The AAA cell of a toy car rides in a holder 52 mm long and 13 mm wide, 15 g in all, across whose underside this part forms the link to the car's flat roof, 25 mm wide. From an M2 screw through the roof on the car's centreline, the holder's own M2 screw is 5 mm forward and its underside 11.4 mm up. A slide switch of 8.6 x 3.7 x 3.7 mm, with pins 3 mm long, has to sit sheltered below the holder with its knob to the rear, and four 1.2 mm leads run forward from or past it. Plan on 2,000 a year for indoor and dry outdoor use.

Because switch and leads must pass under the holder, I make the support hollow: a loop of PVC strip, 0.9 mm thick and 16 mm wide, open to front and rear. A solid block would need a pocket and a tunnel cut into it.

The sides lean inward by 30 degrees. That makes the loop 24.3 mm wide near the roof, within the roof's 25 mm, and 14.8 mm between the upper corners, to suit a 13 mm holder. Inside, 8.7 mm remains between the feet and the top, so a 3.7 mm switch glued under the top leaves 5 mm for leads.

Both feet run 3.5 mm past the middle and lap, so the one roof screw passes through both and closes the loop. The second hole is 5 mm forward, through the top. The strip is die-cut and bent hot, and a jig drills both feet at once so that the holes line up.

The part in build123d (millimetres):

```python
"""Battery bracket.

The roof is z = 0, x runs to the car's right and y forward. The origin is at the lower foot's end, so the roof screw is at x = 3.5, y = 0.
LOOP_AT and HOLDER_SCREW are the places of the roof screw and the holder's screw along the car, forward of its rear axle.
"""

from math import cos, radians, tan
from build123d import *

WALL = 0.9
SCREW_HOLE = 2.2
BRACKET_WIDTH, BRACKET_R = 16, 1.2
LOOP_AT, LOOP_HEIGHT, LOOP_TOP_HALF, LOOP_LEAN = -3.5, 11.4, 7.4, 30
LOOP_LAP, LAP_GAP = 3.5, 0.04  # each foot runs past the middle, and one lies on the other
HOLDER_SCREW = 1.5


def tan_of(angle):
    return tan(radians(angle))


def setback(angle, radius):
    """From a bend's corner to where its arc begins."""
    return radius * tan_of(abs(angle) / 2)


def strip_section(runs):
    """A bent strip seen edge on, from the origin along +x. runs: (flat, bend, inner radius); a positive bend folds up."""
    at, heading, under, upper = Vector(0, 0), 0, [], []
    for flat, bend, radius in runs:
        way, up = Vector(1, 0).rotate(Axis.Z, heading), Vector(0, 1).rotate(Axis.Z, heading)
        end = at + way * flat
        under.append((at, end))
        upper.append((at + up * WALL, end + up * WALL))
        at = end
        if bend:
            centre = Axis(end + up * (radius + WALL if bend > 0 else -radius), (0, 0, 1))
            for side, start in ((under, end), (upper, end + up * WALL)):
                side.append([centre.position + (start - centre.position).rotate(Axis.Z, bend * part) for part in (0, 0.5, 1)])
            at, heading = under[-1][-1], heading + bend
    with BuildSketch() as section:
        with BuildLine():
            for points in (*under, *upper, (under[0][0], upper[0][0]), (under[-1][-1], upper[-1][-1])):
                Line(*points) if len(points) == 2 else ThreePointArc(*points)
        make_face()
    return section.sketch


def battery_bracket_runs():
    """A loop whose second foot laps over the first."""
    low, high = setback(90 + LOOP_LEAN, BRACKET_R + WALL), setback(90 - LOOP_LEAN, BRACKET_R + WALL)
    first, second = LOOP_HEIGHT, LOOP_HEIGHT - WALL - LAP_GAP
    return [(LOOP_LAP + LOOP_TOP_HALF + first * tan_of(LOOP_LEAN) - low, 90 + LOOP_LEAN, BRACKET_R),
            (first / cos(radians(LOOP_LEAN)) - low - high, 90 - LOOP_LEAN, BRACKET_R),
            (2 * (LOOP_TOP_HALF - high), 90 - LOOP_LEAN, BRACKET_R),
            (second / cos(radians(LOOP_LEAN)) - low - high, 90 + LOOP_LEAN, BRACKET_R),
            (LOOP_LAP + LOOP_TOP_HALF + second * tan_of(LOOP_LEAN) - low, 0, 0)]


with BuildPart() as bracket:
    with BuildSketch(Plane.XZ):
        add(strip_section(battery_bracket_runs()))
    extrude(amount=BRACKET_WIDTH / 2, both=True)
    with Locations((LOOP_LAP, 0, 2 * WALL + LAP_GAP), (LOOP_LAP, HOLDER_SCREW - LOOP_AT, LOOP_HEIGHT)):  # through both feet, and for the holder
        Hole(SCREW_HOLE / 2, 3 * WALL)

result = bracket.part
```
